An encoder chip reads the angle of a motor shaft from a small magnet that turns in front of it. Hold the magnet on the shaft's end.

- Shaft: steel, Ø12 at the end, with a hole Ø6.1 and 6.5 mm deep on its axis.
- Magnet: a disc 6 mm across and 3 mm thick, magnetised across its diameter. Steel closer than 3 mm behind it would draw off its field.
- The circuit board's face is 9.4 mm from the shaft's end. The magnet's face should stand 2 to 3 mm short of it.
- It turns at 3,000 rpm, on the shaft's axis, in a warm motor.
- The magnet's angle on the shaft is free; it is zeroed electrically.
- 600 a year.

Brass is non-magnetic and quick to turn, so the holder doubles as the spacer that keeps the field out of the steel shaft. The head is 7 mm long with a 3 mm pocket at its end. That leaves 4 mm of brass behind the magnet and puts its face 2.4 mm from the board.

The stem is Ø6.04 and 6 mm long. It leaves 0.06 mm for adhesive in the hole, and half a millimetre at the bottom for what is pushed ahead of it. A shoulder on the shaft's end sets the depth, so the gap to the board doesn't depend on the glue.

The magnet is bonded into a Ø6.1 pocket. The Ø10 head leaves a wall of about 2 mm round it, which also protects its brittle edge. With the zero set electrically, no flat or key is needed.

The part in build123d (millimetres):

```python
"""Magnet holder."""

from math import acos, hypot, tan
from build123d import *

RUN = 0.06
MAGNET_D = 6
MAGNET_T = 3
HOLDER_D, HOLDER_L, HOLDER_STEM = 10, 7, 6  # brass keeps the magnet's field out of the steel shaft


def eased(outline):
    """A closed outline of (x, y) or (x, y, c) as (x, y, r): c > 0 is a chamfer, c < 0 a radius; r is the arc that leads to the point, + to the left."""
    out = []
    for before, (x, y, *c), after in zip(outline[-1:] + outline[:-1], outline, outline[1:] + outline[:1]):
        if not c:
            out.append((x, y, 0))
            continue
        here = Vector(x, y)
        a, b = (Vector(*before[:2]) - here).normalized(), (Vector(*after[:2]) - here).normalized()
        leg = c[0] if c[0] > 0 else -c[0] / tan(acos(a.dot(b)) / 2)
        arc = 0 if c[0] > 0 else c[0] if a.cross(b).Z > 0 else -c[0]
        out += [(x + a.X * leg, y + a.Y * leg, 0), (x + b.X * leg, y + b.Y * leg, arc)]
    return out


def profile(outline, plane=Plane.XY):
    """The sketch of such an outline."""
    points = eased(outline)
    with BuildSketch(plane) as sketch:
        with BuildLine():
            for (*a, _), (*b, r) in zip(points[-1:] + points[:-1], points):
                if r:
                    RadiusArc(tuple(a), tuple(b), -r)
                elif hypot(a[0] - b[0], a[1] - b[1]) > 1e-6:
                    Line(tuple(a), tuple(b))
        make_face()
    return sketch.sketch


def radial(outline):
    return [(d / 2, *rest) for d, *rest in outline]


def turned(outline):
    """Half section of a round piece, from (diameter, z, c): along the underside, up the outside, down the bore."""
    return profile(radial(outline), Plane.XZ)


class Bore(BasePartObject):
    """A round cut, down from each location; sink is the diameter of a 90 degree countersink."""

    def __init__(self, d, depth, sink=0):
        cut = Solid.make_cylinder(d / 2, depth, Plane.XY.offset(-depth))
        if sink:
            cut = cut.fuse(Solid.make_cone(d / 2, sink / 2, (sink - d) / 2, Plane.XY.offset((d - sink) / 2)))
        super().__init__(cut, mode=Mode.SUBTRACT)


MAGNET_SEAT = MAGNET_D + 0.1
MAGNET_HOLDER = [(0, -HOLDER_STEM), (MAGNET_SEAT - RUN, -HOLDER_STEM, 0.4), (MAGNET_SEAT - RUN, 0), (HOLDER_D, 0), (HOLDER_D, HOLDER_L, 0.4), (0, HOLDER_L)]

with BuildPart() as holder:
    revolve(turned(MAGNET_HOLDER), Axis.Z)
    with Locations((0, 0, HOLDER_L)):
        Bore(MAGNET_SEAT, MAGNET_T)

result = holder.part
```
